This is the upper half of the body that sits round the middle of a model flying wing. Heights are from the wing's chord plane, lengths from its leading edge.

The wing passes through: 455 mm chord, 300 mm wide, its upper surface rising to 27 mm. The lower half meets yours at the chord plane. Its outline runs from 226 mm ahead to 480 mm behind, 300 mm wide, narrowing ahead of the wing to 200 mm at the nose. Two 6 mm dowels stand 15 mm out of it, 90 mm ahead and 85 mm to each side. An opening 100 mm wide runs right through it from above to below, from 162 mm ahead of the leading edge to 15 mm behind.

Equipment drops in from above. A 145 x 86 x 25 mm battery lies on the wing with a 120 x 75 x 55 mm camera ahead of it. Further back are two rows of boards, 40 mm square and 18 mm high. Two push-in covers grip the side walls by friction. Inside each opening a cover takes 6.5 mm along the sides, 17 mm at the ends and 15 mm across the middle.

Light, and fit for rough landings. 20 a year.

Soft landings can't be promised, so the body is expanded polypropylene foam, which springs back.

The battery plus the cover's sides needs 99 mm, so the front bay is 100 mm wide. The cover's crosspiece sits in the middle, and each half must hold the battery: 2 x (145 + 17 + 7.5) = 339 mm. I make it 356 mm. The same sum for the boards gives 129 mm, and the rear bay is 145 mm long and 152 mm wide. A 28 mm wall stays between them. The side walls are straight and parallel for the covers to grip.

The top rises to 57 mm, which just clears the battery on the wing. Toward the nose the top falls. With the camera close against the wing, its front end is 120 mm ahead, where the top is down to 49 mm, so the camera reaches some 6 mm down into the lower half's opening. Bevels 50 mm wide bring the flanks down to within 4 mm of the wing's surface.

Routing suits 20 a year. The saddle and bays are cut from the parting face, with 4.5 mm corners for the cutter. Then the half sits on a former that fills the saddle while the outside is cut. A shallow groove marks the centreline. It is 2.4 mm wide and runs 42 mm down the front bay's end wall, too narrow and deep for that cutter, so it is melted in with a hot wire.

CAD program (CadQuery, mm):

```python
"""Pod top.

x points to the nose from the wing's leading edge, y to the left; z = 0 is the belly, 30 mm below the chord plane.
"""

from math import atan2, cos, degrees, radians, sin, tan
import cadquery as cq

SPAN = 1900
POD_W = 300  # also the span of the straight centre section
ROOT_CHORD = 455
TIP_CHORD = 265
TIP_SETBACK = 362
CHORD_Z = 30  # root chord line above the belly
TIP_DROP = 2  # the tip's quarter chord below the root's
WASHOUT = 1  # about the quarter chord
EDGE_T = 2  # trailing edge
UPPER_POLES = [(0, 0), (0, 3.5), (12, 8), (38, 8.5), (70, 1), (100, 0)]
LOWER_POLES = [(0, 0), (0, -3), (10, -5), (38, -4.5), (70, -3), (100, 0)]
ROOT_Y = POD_W / 2
TIP_Y = SPAN / 2
UP, DOWN = 1, -1
LEFT, RIGHT = 1, -1
NOSE_X = 226
NOSE_W = 200
TAIL_X = -480
TAIL_T = 20
POD_H = 87
NOSE_ARCS = {UP: [(22, 42), (100, 12.5)], DOWN: [(14, 20), (250, 3)]}  # from the tip: radius, slope at its end
FLAT_END_X = {UP: -10, DOWN: -300}  # where the flat of the crest and of the belly ends
BEVEL_W = 50
BEVEL_H = {UP: 26, DOWN: 8}
POD_DEPTH = {UP: POD_H - CHORD_Z, DOWN: CHORD_Z}
LONG_BAY = (-194, 162, 100)  # rear x, front x, width
CROSS_WALL = 28
CROSS_WALL_X = LONG_BAY[0] - CROSS_WALL / 2
REAR_BAY = (-367, LONG_BAY[0] - CROSS_WALL, 152)
BAY_R = 4.5  # corners
KERF_W = 2.4  # the groove on the centreline, round the nose and over the cross wall
KERF_DEPTH = KERF_W / 2
DOWEL_D = 6
DOWEL_L = 30
DOWEL_X, DOWEL_Y = 90, 85
GLUE_PLAY = 0.3  # of holes over the pins and dowels glued into them
SADDLE_PLAY = 0.2  # glue line between the pod and the centre section
DOWEL_HOLE_DEPTH = DOWEL_L / 2 + 1


def section_poles(side, y):
    """Poles (x, y, z) of the upper or lower surface at the root (ROOT_Y) or tip (TIP_Y)."""
    out = (y - ROOT_Y) / (TIP_Y - ROOT_Y)
    chord = ROOT_CHORD + out * (TIP_CHORD - ROOT_CHORD)
    poles = []
    for along, high in UPPER_POLES if side == UP else LOWER_POLES:
        aft = chord * along / 100
        twist = (aft - chord / 4) * tan(radians(WASHOUT * out))
        z = CHORD_Z - out * TIP_DROP + twist + chord * high / 100 + side * EDGE_T / 2 * along / 100
        poles.append((-out * TIP_SETBACK - aft, y, z))
    return poles


def saddle_poles(side):
    """Poles of the pod's saddle: the root section, a glue line further out."""
    poles = section_poles(side, ROOT_Y)
    return [(x + SADDLE_PLAY * (k < 3), y, z + side * SADDLE_PLAY * (k > 0)) for k, (x, y, z) in enumerate(poles)]


def pod_line(side):
    """The top or belly line from nose to tail: (x, z, slope) of each point, and the radius that leads to it (0: straight)."""
    x, rise, slope = NOSE_X, 0, 90
    line = [(x, CHORD_Z, slope, 0)]
    for radius, end in [*NOSE_ARCS[side], (None, 0)]:
        radius = radius or (POD_DEPTH[side] - rise) / (1 - cos(radians(slope)))
        x -= radius * (sin(radians(slope)) - sin(radians(end)))
        rise += radius * (cos(radians(end)) - cos(radians(slope)))
        slope = end
        line.append((x, CHORD_Z + side * rise, slope, radius))
    line.append((FLAT_END_X[side], CHORD_Z + side * rise, 0, 0))
    run, fall = FLAT_END_X[side] - TAIL_X, POD_DEPTH[side] - TAIL_T / 2
    line.append((TAIL_X, CHORD_Z + side * TAIL_T / 2, -2 * degrees(atan2(fall, run)), (run**2 + fall**2) / (2 * fall)))
    return line


TOP_LINE = pod_line(UP)
CREST_X, FORE_R = TOP_LINE[-3][0], TOP_LINE[-3][3]
AFT_R = TOP_LINE[-1][3]


def top_slope(x):
    """Slope of the pod's top between its tail and the nose rounding; positive ahead of the crest."""
    radius, off = (FORE_R, x - CREST_X) if x > CREST_X else (AFT_R, min(x - FLAT_END_X[UP], 0))
    return degrees(atan2(off, (radius**2 - off**2) ** 0.5))


def top_point(x, proud=0):
    """(x, z) of the point that stands proud of the pod's top at x."""
    slope = radians(top_slope(x))
    radius = FORE_R if x > CREST_X else AFT_R
    return x + proud * sin(slope), POD_H - radius * (1 - cos(slope)) + proud * cos(slope)


def bay_space(rear, front, width):
    return (
        cq.Workplane("XY", origin=((rear + front) / 2, 0, 0))
        .rect(front - rear, width)
        .extrude(POD_H + 1)
        .edges("|Z")
        .fillet(BAY_R)
    )


def kerf_line(side):
    """The floor of the centreline groove, from the tip to within the long bay, in the form of pod_line."""
    return [(x - KERF_DEPTH * sin(radians(slope)), z - side * KERF_DEPTH * cos(radians(slope)), slope, radius and radius - KERF_DEPTH)
            for x, z, slope, radius in pod_line(side)[:-2]]


def pod_half(side):
    """The top or bottom of the pod, with its saddle for the centre section, before the bays are cut."""
    line, kerf = pod_line(side), kerf_line(side)
    saddle = [(x, z) for x, _, z in saddle_poles(side)]
    crest_z = CHORD_Z + side * POD_DEPTH[side]

    profile = cq.Workplane("XZ").moveTo(*line[0][:2])
    for x, z, _, radius in line[1:]:
        profile = profile.radiusArc((x, z), -side * radius) if radius else profile.lineTo(x, z)
    # behind the wing the saddle runs on as the slit between the two tail lips
    half = (
        profile.lineTo(TAIL_X, saddle[-1][1])
        .lineTo(*saddle[-1])
        .bezier(saddle[::-1])
        .close()
        .extrude(ROOT_Y, both=True)
    )

    for hand in (LEFT, RIGHT):
        # tapered nose
        half = half.cut(
            cq.Workplane("XY")
            .polyline([(0, hand * ROOT_Y), (NOSE_X, hand * NOSE_W / 2), (NOSE_X, hand * ROOT_Y)])
            .close()
            .extrude(POD_H)
        )
    for hand in (LEFT, RIGHT):
        # bevels along both flanks
        corners = [(hand * (ROOT_Y - 2 * BEVEL_W), crest_z + side * BEVEL_H[side]),
                   (hand * (ROOT_Y + BEVEL_W), crest_z - 2 * side * BEVEL_H[side]),
                   (hand * (ROOT_Y + BEVEL_W), crest_z + side * BEVEL_H[side])]
        half = half.cut(
            cq.Workplane("YZ").workplane(offset=TAIL_X).polyline(corners).close().extrude(NOSE_X - TAIL_X)
        )

    # centreline groove round the nose and down the long bay's front wall
    groove = cq.Workplane("XZ").moveTo(*kerf[0][:2])
    for x, z, _, radius in kerf[1:]:
        groove = groove.radiusArc((x, z), -side * radius)
    groove = (
        groove.lineTo(kerf[-1][0], crest_z + side)
        .lineTo(NOSE_X + 1, crest_z + side)
        .lineTo(NOSE_X + 1, CHORD_Z)
        .close()
        .extrude(KERF_W / 2, both=True)
    )
    half = half.cut(groove)
    half = half.cut(cq.Workplane("XY").center(LONG_BAY[1], 0).circle(KERF_W / 2).extrude(POD_H, both=True))

    # dowel holes in the parting face
    dowel_holes = (
        cq.Workplane("XY", origin=(0, 0, CHORD_Z))
        .pushPoints([(DOWEL_X, DOWEL_Y), (DOWEL_X, -DOWEL_Y)])
        .circle((DOWEL_D + GLUE_PLAY) / 2)
        .extrude(side * DOWEL_HOLE_DEPTH)
    )
    return half.cut(dowel_holes)


KERF_WALL_Z = top_point(CROSS_WALL_X)[1] - KERF_DEPTH

top = pod_half(UP)
for bay in (LONG_BAY, REAR_BAY):
    top = top.cut(bay_space(*bay))
# centreline groove over the cross wall and down both its faces
top = top.cut(
    cq.Workplane("XY")
    .box(CROSS_WALL + 2 * KERF_W, KERF_W, 2 * KERF_DEPTH, centered=(True, True, False))
    .rotate((0, 0, 0), (0, 1, 0), top_slope(CROSS_WALL_X))
    .translate((CROSS_WALL_X, 0, KERF_WALL_Z))
)
top = top.cut(
    cq.Workplane("XY")
    .pushPoints([(LONG_BAY[0], 0), (REAR_BAY[1], 0)])
    .circle(KERF_W / 2)
    .extrude(POD_H, both=True)
)

result = top
```
